Inside an open-topped cart, drip and spray must be kept off the electronics, so each of ten robots a year gets one of these. It rests on four posts with M4 threads. From the middle of the front pair, the posts stand 165 mm to each side, at 0 and 275 mm toward the rear. The sockets to be covered reach 169 mm to each side; the cases reach 177 mm, and lie from 3 to 300 mm rearward. Frame rails higher up shelter whatever lies more than 175 mm to each side. Cables rise 29 mm in front of the first posts and must stay free. It goes in sideways after wiring, through the frame's open side, and comes out again for repairs. It carries only itself, between 0 and 40 °C.

Only water has to be stopped, so a flat sheet will do. It is 3 mm acrylic, which does not corrode and insulates if a loose lead touches it. Laser cutting gives the outline and all four holes in one run.

The sheet is 370 mm wide, so it overlaps the sockets by 16 mm on each side, and its edges lie under the frame rails, 10 mm inside the sheltered strips. Water that runs off the sides drips 8 mm outside the outermost cases. A 346 mm sheet would still cover the sockets, but these cases would reach 4 mm past its edges and catch that water close to their sockets. The sheet runs from 10 mm in front of the first posts to 307 mm behind them. That covers all these sockets and leaves the cables room to rise in front. It weighs about 0.4 kg, which four posts carry without any rib.

The holes are 5 mm for M4 screws. That takes up the scatter of four long posts and the sheet's growth beyond that of the aluminium floor they stand on, about 0.3 mm between posts over 20 degrees. With no folded edge it slides in flat over the posts. The corners are rounded to 3 mm, so they do not catch cables on the way.

CAD program (build123d, mm):

```python
"""Roof. It keeps drip and spray from the open top off the electrics.

The middle of the front pair of posts is at x = 0, y = -315; +y points to the rear, and z = 0 is the underside.
"""

from build123d import *

UP, DOWN, RIGHT, LEFT, REAR, FRONT = (Vector(v) for v in ((0, 0, 1), (0, 0, -1), (1, 0, 0), (-1, 0, 0), (0, 1, 0), (0, -1, 0)))
SIDES = (-1, 1)
CLEARANCE = {3: 3.4, 4: 4.5, 5: 5.5, 6: 6.6, 8: 9}
ROOF = 3
ROOF_X = 185  # the sides drip outside the cases, which reach 177
ROOF_Y = (-325, -8)
ROOF_SCREWS = [(s * 165, y) for s in SIDES for y in (-315, -40)]


def outline(corners, plane=Plane.XY):
    """A polygon; a third number at a corner rounds it (positive) or chamfers it (negative)."""
    with BuildSketch(plane) as sketch:
        Polygon(*[c[:2] for c in corners], align=None)
        for x, y, edge in (c for c in corners if len(c) == 3):
            corner = sketch.vertices().sort_by_distance((x, y, 0))[0]
            fillet(corner, edge) if edge > 0 else chamfer(corner, -edge)
    return sketch.sketch


def rod(d, at, way, length, mode=Mode.ADD):
    add(Solid.make_cylinder(d / 2, length, Plane(at, z_dir=way)), mode=mode)


def across(width):
    return (-width / 2, width / 2)


def rounded_box(x, y, r):
    return [(x[0], y[0], r), (x[1], y[0], r), (x[1], y[1], r), (x[0], y[1], r)]


corners = rounded_box(across(2 * ROOF_X), ROOF_Y, 3)
thickness = ROOF
holes = [(x, y, CLEARANCE[4] + 0.5) for x, y in ROOF_SCREWS]

with BuildPart() as plate:
    extrude(outline(corners), thickness, dir=UP)
    for x, y, d in holes:
        rod(d, (x, y, 0), UP, thickness, Mode.SUBTRACT)

result = plate.part
```
